This housing carries one pipe port, the ball and the stem of a small shut-off valve for water and air at 25 bar, tested at 37.5 bar; 200,000 are needed a year. From the ball's centre (pipe along x, stem along z), an 18 mm ball with a 10 mm bore sits against a 15.08 mm seat whose back is at x = 8.2, a G1/4 fitting with a 12 mm stud enters from +x, where the end face may lie at x = 25 at most, and a cap with an M20 x 1 spigot reaching x = -4.9 bottoms at x = -10.5. The 7.35 mm stem enters from inside and has 1 mm O-rings in 5.8 mm grooves at z = 12 and 14.2, and a 9.3 mm shoulder whose washer bears at z = 10.3; a lever 9.6 mm wide and 2.28 mm thick, underside at z = 16.6 and rounded end 6 mm behind the stem, must stop along +x and, clockwise, along -y, pressing with 1,250 N.

The outside combines a barrel, a neck and spanner flats, so I hot forge it in CW617N brass and machine only what fits. The 19 mm chamber in a 23 mm barrel leaves a 2 mm wall; at 37.5 bar that is 3.75 × 9.5 / 2 = 18 MPa.

The port has 11 mm of thread and a relief to 12.5 mm, so the stud clears the floor. With the end face at x = 21.5, 0.8 mm of metal remains behind the seat's pocket. The pocket is 15 mm, a press fit for the seat.

A 7.4 mm stem bore leaves the O-rings 0.8 mm, about 20% squeeze, and a 30° lead-in spares them on entry. The 9.4 mm recess confines the washer.

The collar's floor lies 0.2 mm under the lever. Half its rim stays standing, and its two ends are the stops, set for 0.5° of overrun each way. Each face bears on 3.2 × 2.2 mm, about 180 MPa, so a shallow mark is possible and needs a test.

The model, in CadQuery:

```python
"""Body."""

import math

import cadquery as cq

HALF_LENGTH = 21.5
PORT_D = 13.157
MOUTH_D = 13.5
PORT_THREAD, PORT_DEPTH = 11, 12.5  # the thread runs out into a relief, so a 12 mm ISO 1179 stud goes home
FLATS, CORNER_R, FACE_D = 19, 2.5, 18.4
BORE = 10
POCKET_D = 15
SEAT_FRONT, SEAT_BACK = 6.2, 8.2  # faces from the ball's centre
JOINT_X, BAND_X, BARREL_X, WAIST_X, FLATS_X = -10.5, -4.2, 5.3, 7.5, 13.2
BAND_D, BARREL_D, WAIST_D, FORGED_R = 24, 23, 18.8, 0.8
NECK_D, NECK_BLEND = 11.5, 1.8
COLLAR_D, COLLAR_Z, FLOOR_Z, RIM_Z = 16.5, 14.5, 16.4, 18.8
RIM_BORE, RIM_SHIFT = 11.8, 0.35  # set back from the stops, to keep their faces long
CHAMBER_D, CHAMBER_X, THREAD_X = 19, 4.8, -4
STEM_BORE, RECESS_D, RECESS_Z = 7.4, 9.4, 10.3
LEAD_IN, LEAD_ANGLE = 0.4, 30  # for the O-rings
EDGE, SEAM = 0.3, 0.5
CAP_THREAD = 20
LEVER_W = 9.6
TRAVEL, OVERRUN = 90, 0.5  # the lever goes a little further each way, to take up the play


def about_x(*points):
    """Half section about the pipe's axis, from (x, diameter) pairs; the axis closes it."""
    return [(points[0][0], 0), *((x, d / 2) for x, d in points), (points[-1][0], 0)]


def about_z(*points):
    """Half section about the stem's axis, from (z, diameter) pairs; the axis closes it."""
    return [(r, z) for z, r in about_x(*points)]


def port(side):
    """Mouth, thread and relief of the port on that side, from its face inward."""
    steps = [(0, MOUTH_D), ((MOUTH_D - PORT_D) / 2, PORT_D), (PORT_THREAD, PORT_D),
             (PORT_THREAD, MOUTH_D), (PORT_DEPTH, MOUTH_D), (PORT_DEPTH, BORE)]
    return [(side * (HALF_LENGTH - depth), d) for depth, d in steps]


def end_chamfer(side):
    """Section of the ring that is turned off the corners of the flats."""
    x, r = side * HALF_LENGTH, FACE_D / 2
    return [(x, r), (x, r + 2), (x - side * 2, r + 2)]


def body_outside(stock=0):
    """The body as the dies form it; stock lies on the two end faces and on the collar."""
    start, end, top = JOINT_X - stock, HALF_LENGTH + stock, RIM_Z + stock

    section = about_x((start, BAND_D), (BAND_X, BAND_D), (BAND_X + FORGED_R, BARREL_D), (BARREL_X, BARREL_D),
                      (WAIST_X, WAIST_D), (FLATS_X, WAIST_D))
    corners = cq.selectors.BoxSelector((BAND_X - EDGE, 0, -1), (WAIST_X + EDGE, BAND_D, 1))
    profile = cq.Sketch().polygon([*section, section[0]]).vertices(corners).fillet(FORGED_R)
    barrel = cq.Workplane("XY").placeSketch(profile).revolve(360, (0, 0, 0), (1, 0, 0))

    section = about_z((0, NECK_D), (COLLAR_Z - EDGE, NECK_D), (COLLAR_Z, COLLAR_D), (top, COLLAR_D))
    corners = cq.selectors.BoxSelector((0, COLLAR_Z - 2 * EDGE, -1), (COLLAR_D, COLLAR_Z + EDGE, 1))
    profile = cq.Sketch().polygon([*section, section[0]]).vertices(corners).fillet(FORGED_R / 2)
    neck = cq.Workplane("XZ").placeSketch(profile).revolve(360, (0, 0, 0), (0, 1, 0))

    spanner_flats = (
        cq.Workplane("YZ", origin=(FLATS_X, 0, 0))
        .polygon(8, FLATS / math.cos(math.pi / 8))
        .extrude(end - FLATS_X)
        .edges("|X")
        .fillet(CORNER_R)
        .intersect(
            cq.Workplane("XY")
            .polyline(about_x((FLATS_X, WAIST_D), (FLATS_X + 1, BARREL_D), (end, BARREL_D)))
            .close()
            .revolve(360, (0, 0, 0), (1, 0, 0))
        )
    )
    return barrel.union(neck).edges("%BSPLINE").fillet(NECK_BLEND).union(spanner_flats)


lead = LEAD_IN * math.tan(math.radians(LEAD_ANGLE))
body = body_outside().faces("<X").edges().chamfer(SEAM)

# Cap thread, ball chamber, seat pocket and port
bores = (
    cq.Workplane("XY")
    .polyline(about_x((JOINT_X, CAP_THREAD + 2 * EDGE), (JOINT_X + EDGE, CAP_THREAD), (THREAD_X, CAP_THREAD),
                      (THREAD_X, CHAMBER_D), (CHAMBER_X, CHAMBER_D), (SEAT_FRONT + EDGE, POCKET_D),
                      (SEAT_BACK, POCKET_D), (SEAT_BACK, BORE), *port(1)[::-1]))
    .close()
    .polyline(end_chamfer(1))
    .close()
    .revolve(360, (0, 0, 0), (1, 0, 0))
)

# Stem bore, with the recess for the stem's shoulder
stem_bore = (
    cq.Workplane("XZ")
    .polyline(about_z((0, RECESS_D), (RECESS_Z, RECESS_D), (RECESS_Z, STEM_BORE + 2 * lead),
                      (RECESS_Z + LEAD_IN, STEM_BORE), (RIM_Z, STEM_BORE)))
    .close()
    .revolve(360, (0, 0, 0), (0, 1, 0))
)

# Room for the lever
lever_room = (
    cq.Workplane("XY", origin=(0, 0, FLOOR_Z))
    .center(-RIM_SHIFT, RIM_SHIFT)
    .circle(RIM_BORE / 2)
    .extrude(RIM_Z - FLOOR_Z)
)
for angle in (OVERRUN, -TRAVEL / 2, -TRAVEL - OVERRUN):
    lever_room = lever_room.union(
        cq.Workplane("XY", origin=(0, 0, FLOOR_Z))
        .box(COLLAR_D, LEVER_W, RIM_Z - FLOOR_Z, centered=(False, True, False))
        .rotate((0, 0, 0), (0, 0, 1), angle)
    )

result = body.cut(bores).cut(stem_bore).cut(lever_room)
```
